Please design the first countershaft of a small spur reducer. Measure along it from the inner face of the front bearing's inner ring.

- Bearings: two 686 (6 x 13 x 5), inner rings 8.2 outside. The rear one's inner face is at 35. They are tight on the shaft and slide in their housings.
- Input: a wheel with an 8 mm bore, from 27.5 to 34, with a 2 x 2 x 6 key.
- Output: it drives a wheel of 43 teeth, module 0.8, 20°, shift -0.3, which lies from 18.5 to 26.5 at 22.8 mm centres.

Torque peaks at 1.3 N m from the motor, and reaches 1.9 N m when the hand drive is forced. The load on the rear bearing is then at most 370 N. Speed is about 1,000 rpm, in grease. We build 1,000 a year.

The mating wheel and centre distance call for a 14-tooth pinion with +0.3 shift. Its root circle is only 9.7 mm. As a separate piece on an 8 mm shaft it would have 0.8 mm of metal under the teeth and no room for a keyway, so I cut the teeth on the shaft itself. It is turned and hobbed from 16MnCr5, case-hardened, and ground on its seats.

The teeth are 9.5 mm long. They start 0.5 before the driven wheel and end at 27.5, where their end face is the stop for the input wheel. That wheel presses onto an 8.02 seat with a keyway 1.2 deep.

The 6.006 journals are 4.8 long and end just inside the bearings. The shoulders leave 0.1 mm of end play in all. At the rear journal, 370 N at 2.5 mm gives 44 MPa in bending, which is low. A 0.6 mm fillet eases the step at the front of the teeth.

The model, in build123d:

```python
"""First shaft."""

import math
from collections import namedtuple
from build123d import *

FLANGE, SPIGOT = 7, 3  # together the thickness of the housing's front plate; the front bearing starts behind it
PLATE = FLANGE + SPIGOT
LEAD = 0.3  # lead-in of bores and shaft ends
Bearing = namedtuple("Bearing", "d outer w ring shoulder journal")
SMALL_BEARING = Bearing(6, 13, 5, 8.2, 11, 6.006)  # 686
Gear = namedtuple("Gear", "module teeth shift backlash")
FIRST_PINION = Gear(0.8, 14, 0.3, 0.05)
PRESSURE_ANGLE = 20
TIGHT = 0.02  # interference of the press fits


def tip_d(gear):
    return gear.module * (gear.teeth + 2 + 2 * gear.shift)


def polar(p, distance, angle):
    return p[0] + distance * math.cos(math.radians(angle)), p[1] + distance * math.sin(math.radians(angle))


CASE_FLOOR = 10
ROOM_DEPTH = 30
GEARS_FROM = PLATE + CASE_FLOOR
CARRIER_FRONT = GEARS_FROM + ROOM_DEPTH
OUTPUT_WHEEL_AT, OUTPUT_WHEEL_W = GEARS_FROM + 1, 11
Key = namedtuple("Key", "w length shaft hub corner")
FIRST_KEY = Key(2, 6, 1.2, 1, 0.3)
SHOULDER_D, SHOULDER_R, END_PLAY = 8, 0.6, 0.1
FIRST_SEAT_D = 8
SECOND_WHEEL_AT, SECOND_WHEEL_W = OUTPUT_WHEEL_AT + OUTPUT_WHEEL_W + 1.5, 8
FIRST_WHEEL_AT, FIRST_WHEEL_W = SECOND_WHEEL_AT + SECOND_WHEEL_W + 1, 6.5
OVERLAP = 0.5  # by which a pinion stands out past the front of its wheel
BASE = (Align.CENTER, Align.CENTER, Align.MIN)


def step(d, start, end):
    """One diameter of a turned piece."""
    with Locations((0, 0, start)):
        Cylinder(d / 2, end - start, align=BASE)


def rims(part, *places):
    """The circular edges of a turned piece at these (diameter, level)."""
    circles = part.edges().filter_by(GeomType.CIRCLE)
    return [e for e in circles for d, z in places if abs(e.radius - d / 2) < 1e-4 and abs(e.arc_center.Z - z) < 1e-4]


def toothed(gear):
    """The outline of an involute gear, with a tooth on +x."""
    alpha = math.radians(PRESSURE_ANGLE)
    pitch_r, tip_r = gear.module * gear.teeth / 2, tip_d(gear) / 2
    base_r, root_r = pitch_r * math.cos(alpha), tip_r - 2.25 * gear.module
    thickness = gear.module * (math.pi / 2 + 2 * gear.shift * math.tan(alpha)) - gear.backlash

    def half(r):  # half the angle that a tooth takes at this radius
        angle = math.acos(min(base_r / r, 1))
        return math.degrees(thickness / (2 * pitch_r) + math.tan(alpha) - alpha - math.tan(angle) + angle)

    root_fillet = 0.3 * gear.module
    start_r = max(base_r, root_r + root_fillet)
    radii = [start_r + (tip_r - start_r) * (k / 4) ** 1.5 for k in range(5)]
    flank = [(root_r, half(root_r) + math.degrees(0.8 * root_fillet / root_r)), (root_r + 0.35 * root_fillet, half(root_r + root_fillet) + math.degrees(0.3 * root_fillet / root_r))]
    flank += [(r, half(r)) for r in radii]
    pitch, edges = 360 / gear.teeth, []
    for middle in (k * pitch for k in range(gear.teeth)):
        rising = [polar((0, 0), r, middle - a) for r, a in flank]
        falling = [polar((0, 0), r, middle + a) for r, a in reversed(flank)]
        edges += [Edge.make_spline([Vector(p) for p in rising]),
                  Edge.make_three_point_arc(rising[-1], polar((0, 0), tip_r, middle), falling[0]),
                  Edge.make_spline([Vector(p) for p in falling]),
                  Edge.make_three_point_arc(falling[-1], polar((0, 0), root_r, middle + pitch / 2), polar((0, 0), root_r, middle + pitch - flank[0][1]))]
    return Face(Wire(edges))


def keyway(key, shaft_d, middle):
    """A closed keyway on +x of a shaft."""
    with BuildSketch(Plane.YZ.offset(shaft_d / 2 - key.shaft), mode=Mode.PRIVATE) as slot:
        with Locations((0, middle)):
            SlotOverall(key.length, key.w, rotation=90)
    extrude(slot.sketch, amount=2 * key.shaft, mode=Mode.SUBTRACT)


REAR_SHOULDER = CARRIER_FRONT - END_PLAY / 2


def stations(bearing):
    """Front end, front shoulder and rear end of a countershaft; its journals end 0.2 inside the bearings."""
    shoulder, journal_l = PLATE + bearing.w + END_PLAY / 2, bearing.w - 0.2
    return shoulder - journal_l, shoulder, REAR_SHOULDER + journal_l


def countershaft(bearing, pinion, teeth_from, wheel_at, seat_d, seat_end, key, key_at):
    """A pinion cut on its shaft, with the seat of the wheel that drives it; z = 0 is the housing's front face, and the brief's datum lies at z = 15."""
    front, front_shoulder, rear = stations(bearing)
    with BuildPart(mode=Mode.PRIVATE) as shaft:
        step(bearing.journal, front, rear)
        step(SHOULDER_D, front_shoulder, REAR_SHOULDER)
        step(seat_d + TIGHT, wheel_at, seat_end)
        chamfer(rims(shaft, (bearing.journal, front), (bearing.journal, rear), (seat_d + TIGHT, seat_end)), LEAD)
        keyway(key, seat_d, key_at)
        extrude(Plane.XY.offset(teeth_from) * toothed(pinion), amount=wheel_at - teeth_from)
        fillet(rims(shaft, (SHOULDER_D, teeth_from)), SHOULDER_R)
    return shaft.part


FIRST_KEY_AT = FIRST_WHEEL_AT + FIRST_WHEEL_W - FIRST_KEY.length / 2
FIRST_SHAFT = (SMALL_BEARING, FIRST_PINION, SECOND_WHEEL_AT - OVERLAP, FIRST_WHEEL_AT, FIRST_SEAT_D, REAR_SHOULDER, FIRST_KEY, FIRST_KEY_AT)

with BuildPart() as shaft:
    add(countershaft(*FIRST_SHAFT))

result = shaft.part
```
